Cover wanted for the underside of a robot's spine, a small open box between the front wheels and another between the rear ones. It keeps thrown stones and most of the spray off the motor connectors inside. Some water still gets in from above and mustn't stay.

Take the middle of the box as datum. Two side walls, each 10 mm thick, have their centre lines at x ±30, with M3 threads in their lower edges at y ±12. End plates stand at y ±37 and reach 2 mm lower than the walls. The cover carries no suspension load. It must come off from below with the robot on its side. 400 a year.

It only closes a hole, so a flat piece of 2 mm 5052 sheet is enough, cut by laser with no bends. At that thickness it ends flush with the end plates, and leaves no lip to catch on a stone.

It is 70 mm wide, to the outer faces of both walls, so the screws pull it against the full 10 mm of each. Lengthwise it is 73.4 mm in a 74 mm gap: 0.3 mm at each end lets it drop in without filing. Corners are rounded by 1 mm.

Four 3.4 mm holes take the M3 screws. One 4 mm hole in the middle drains what comes in from above.

The model, in build123d:

```python
"""Spine floor. Closes the box from below, and lets out the water that gets in from above.

x and y run from the middle of the box, z up from the cover's underside.
"""

import math
from build123d import *

DOWN = (Align.CENTER, Align.CENTER, Align.MAX)
CLEAR = {2.5: 2.9, 3: 3.4, 4: 4.5, 5: 5.5}
SHEET = 2
SIDE_X, SIDE_T, SIDE_L = 30, 10, 74  # side plates: centre line, thickness, length
FLOOR_SCREW_Y = 12
NECK_X = SIDE_X + SIDE_T / 2
DRAIN_D = 4


def box_outline(x0, x1, y0, y1, r=0):
    return [(x0, y0, r), (x1, y0, r), (x1, y1, r), (x0, y1, r)]


def outline(points, plane=Plane.XY):
    with BuildSketch(plane) as sketch:
        with BuildLine():
            Polyline(*[p[:2] for p in points], close=True)
        make_face()
        for radius in {p[2] for p in points} - {0}:
            fillet([v for v in sketch.vertices() if any(r == radius and math.dist((v.X, v.Y), (x, y)) < 1e-4 for x, y, r in points)], radius)
    return sketch.sketch


def drill(places, d, depth):
    with Locations(*places):
        Cylinder(d / 2, depth, align=DOWN, mode=Mode.SUBTRACT)


def four(x, y):
    return [(sx * x, sy * y) for sy in (1, -1) for sx in (1, -1)]


def on(z, points):
    return [(x, y, z) for x, y in points]


FLOOR_OUTLINE = box_outline(-NECK_X, NECK_X, 0.3 - SIDE_L / 2, SIDE_L / 2 - 0.3, 1)
FLOOR_SCREWS = four(SIDE_X, FLOOR_SCREW_Y)

with BuildPart() as floor:
    extrude(outline(FLOOR_OUTLINE), SHEET)
    drill(on(SHEET, FLOOR_SCREWS), CLEAR[3], SHEET)
    drill([(0, 0, SHEET)], DRAIN_D, SHEET)

result = floor.part
```
